- Carries the camera head of a small quadcopter and limits its tilt, which is set by hand.
- Datum: midway between the two mounting screws, on top of the frame's prongs.
- Frame: 2.4 mm holes at ±5 sideways, reached from below by 2 × 8 mm thread-forming screws, in a cross bar 3.4 mm thick with 4.8 mm round pads at the holes. Ahead of it run two prongs, 2.8 mm wide and 14.6 mm apart inside.
- Camera: 14 × 14 mm, 4 g, M2 threads in both sides on the tilt axis. The axis lies 11.5 ahead and 8.6 up; the flat back is 6.3 behind it.
- Travel: 35° up and 15° down, ended by firm stops.
- The lower back edge dips below the prongs' top when looking up.
- Tilt is braked by 4.8 mm rubber washers on the outside.
- Fall load: 10 N at the axis.
- 500 a year.

Two cheeks joined behind the camera do the whole job. I print them as one piece in PA12 powder, base down.

The cheeks are 2.8 mm thick and stand 14.6 mm apart on the prongs, which leaves the camera 0.3 mm a side. Their 6 mm eyes give the rubber washers a full seat. They run 17 mm ahead of the screws, so the prongs support them right under the axis. The floor stops short there, leaving room for the camera's dipping edge.

One bar gives both stops. Its face stands 6.3 / cos 35° = 7.7 mm behind the axis and its top is level with it, so the camera's back meets the upper edge at 35° up. A height of 4.4 mm puts the lower edge where the back meets it at 15° down.

A keel 14 mm wide drops between the prongs and centres the bracket within 0.3 mm a side. The bracket can still turn by about 3° before the keel meets the pads, so it is held straight while two thread-forming screws enter the 4.6 mm high bosses.

The part in FreeCAD (millimetres):

```python
"""Camera bracket. Stands on the frame's prongs, its keel between them, and is screwed from below.

The origin is the middle of the whole frame, at half its prongs' thickness; z is up and the camera looks along -y.
The brief's datum lies at (0, -48.5, 1.7)."""

import math
import FreeCAD as App
import Part
from FreeCAD import Vector

RING_SEAT = 1.7
M2_CLEAR = 2.4
M2_PILOT = 1.6
PLAY, LEAD_IN = 0.3, 0.3  # a side, between moulded or sintered pieces
MOUNT_SCREW_L = 8
MOUNT_D = 4.8
CAMERA_MOUNT = (5, -48.5)
MOUNT_TOP = MOUNT_SCREW_L - RING_SEAT
CAMERA_Y, CAMERA_Z = -60, 10.3  # its tilt axis
CAMERA_W, CAMERA_BACK = 14, 6.3  # standard nano camera
CAMERA_UP, CAMERA_DOWN = 35, 15
CHEEK_T, CHEEK_EYE_D, CHEEK_TOE, STOP_BAR_T = 2.8, 6, -65.5, 1.8
CHEEK_X = CAMERA_W / 2 + PLAY  # inner faces of the cheeks, and of the prongs under them
BASE_T, KEEL = 1.3, (2, 2)  # the bracket's base, and the pilot under it


def sin(angle):
    return math.sin(math.radians(angle))


def cos(angle):
    return math.cos(math.radians(angle))


def flip(points, sx=1, sy=1):
    return [(sx * x, sy * y) for x, y in points]


def across_x(half):
    """A run of points, and back along its mirror image in x."""
    return list(half) + flip([p for p in half[::-1] if p[0]], -1, 1)


def prism(points, direction):
    return Part.Face(Part.makePolygon(points + points[:1])).extrude(direction)


CAMERA_MOUNTS = across_x([CAMERA_MOUNT])

bar_y = CAMERA_Y + CAMERA_BACK / cos(CAMERA_UP)  # the camera's back meets the bar's upper edge looking up, its lower edge looking down
bar_h = ((bar_y - CAMERA_Y) * cos(CAMERA_DOWN) - CAMERA_BACK) / sin(CAMERA_DOWN)
eye, mount_y = CHEEK_EYE_D / 2, CAMERA_MOUNT[1]
keel_y = mount_y - MOUNT_D / 2 - PLAY - KEEL[0]

cheek_profile = [(CHEEK_TOE, RING_SEAT), (mount_y, RING_SEAT), (mount_y, RING_SEAT + BASE_T), (bar_y + STOP_BAR_T, CAMERA_Z - bar_h), (bar_y + STOP_BAR_T, CAMERA_Z),
                 (CAMERA_Y - eye + 0.1, CAMERA_Z), (CHEEK_TOE, RING_SEAT + 0.6)]
# lead-in for the camera
lead_in = prism([Vector(x, CAMERA_Y - eye, z) for x, z in
                 across_x([(CHEEK_X, CAMERA_Z + eye - 2 * LEAD_IN), (CHEEK_X + 3 * LEAD_IN, CAMERA_Z + eye + LEAD_IN)])],
                Vector(0, 2 * eye, 0))
cheeks = []
for x in (CHEEK_X, -CHEEK_X - CHEEK_T):
    cheek = prism([Vector(x, y, z) for y, z in cheek_profile], Vector(CHEEK_T, 0, 0))
    outer = Vector(x + CHEEK_T, CAMERA_Y, CAMERA_Z)
    cheek = cheek.fuse(Part.makeCylinder(eye, CHEEK_T, outer, Vector(-1, 0, 0))).removeSplitter()
    cheek = cheek.cut(Part.makeCylinder(M2_CLEAR / 2, CHEEK_T, outer, Vector(-1, 0, 0)))
    cheeks.append(cheek.cut(lead_in))

bar = Part.makeBox(2 * CHEEK_X, STOP_BAR_T, bar_h, Vector(-CHEEK_X, bar_y, CAMERA_Z - bar_h))
base = Part.makeBox(2 * CHEEK_X, mount_y - keel_y, BASE_T, Vector(-CHEEK_X, keel_y, RING_SEAT))
keel_bottom = RING_SEAT - KEEL[1]
keel = Part.makeBox(2 * (CHEEK_X - PLAY), KEEL[0], KEEL[1], Vector(-CHEEK_X + PLAY, keel_y, keel_bottom))
keel = keel.makeChamfer(0.5, [e for e in keel.Edges if abs(e.CenterOfMass.z - keel_bottom) < 0.01])
bracket = cheeks[0].multiFuse([cheeks[1], bar, base, keel]).removeSplitter()

mounts = [Part.makeCylinder(MOUNT_D / 2, MOUNT_TOP - RING_SEAT, Vector(x, y, RING_SEAT)) for x, y in CAMERA_MOUNTS]
bracket = bracket.multiFuse(mounts).removeSplitter()
for x, y in CAMERA_MOUNTS:
    bracket = bracket.cut(Part.makeCylinder(M2_PILOT / 2, MOUNT_TOP - RING_SEAT, Vector(x, y, RING_SEAT)))

result = bracket.removeSplitter()
Part.show(result)
```
